- Ends the swing of a steering tiller; one stop for the upright end, one for the lowered end, 60° apart.
- Datum: the tiller's pivot axis.
- The tiller column is a steel tube, 50 mm fore and aft and 90 mm wide. Its front face meets the upright stop 52 mm above the pivot, measured along the column. Its rear face meets the other 45 mm above.
- The column swings between two 6 mm steel cheeks with inner faces 102 mm apart. They can be holed to suit.
- Someone may lean on the grip with 200 N, 900 mm from the pivot.
- 400 a year, used outdoors.

Leaning on the grip presses the column on the lower stop with 200 x 900 / 45 = 4.0 kN. A round bar across both cheeks takes this simply and gives the column a smooth line to land on.

I size it for the hardest case, the whole load at mid-span: 4.0 kN x 102 / 4 = 102 N m. A 16 mm bar sees 254 MPa, under the 355 MPa yield of S355. A 12 mm bar would see 600 MPa and bend. In practice the column's walls press near the cheeks, so the real stress is far lower.

The bar is 114 mm long, which brings its ends flush with the cheeks' outer faces. The 1 mm chamfers help it into the holes and leave a groove for the weld. Bright bar is already round and to size, so sawing, facing and chamfering finish it.

CAD program (FreeCAD, mm):

```python
"""Tiller stop, drawn about its own axis: z runs parallel to the tiller's pivot, and z = 0 lies midway between the cheeks."""

import FreeCAD as App
import Part
from FreeCAD import Vector

STEER_Y = 57
TILLER_BAR_D = 16


def turn(*profile):
    """Revolves a profile of (radius, z) about z."""
    points = [Vector(r, 0, z) for r, z in profile]
    face = Part.Face(Part.makePolygon(points + points[:1]))
    return face.revolve(Vector(0, 0, 0), Vector(0, 0, 1), 360)


def bar(d, z0, z1, c=1):
    return turn((0, z0), (d / 2 - c, z0), (d / 2, z0 + c), (d / 2, z1 - c), (d / 2 - c, z1), (0, z1))


result = bar(TILLER_BAR_D, -STEER_Y, STEER_Y)
Part.show(result)
```
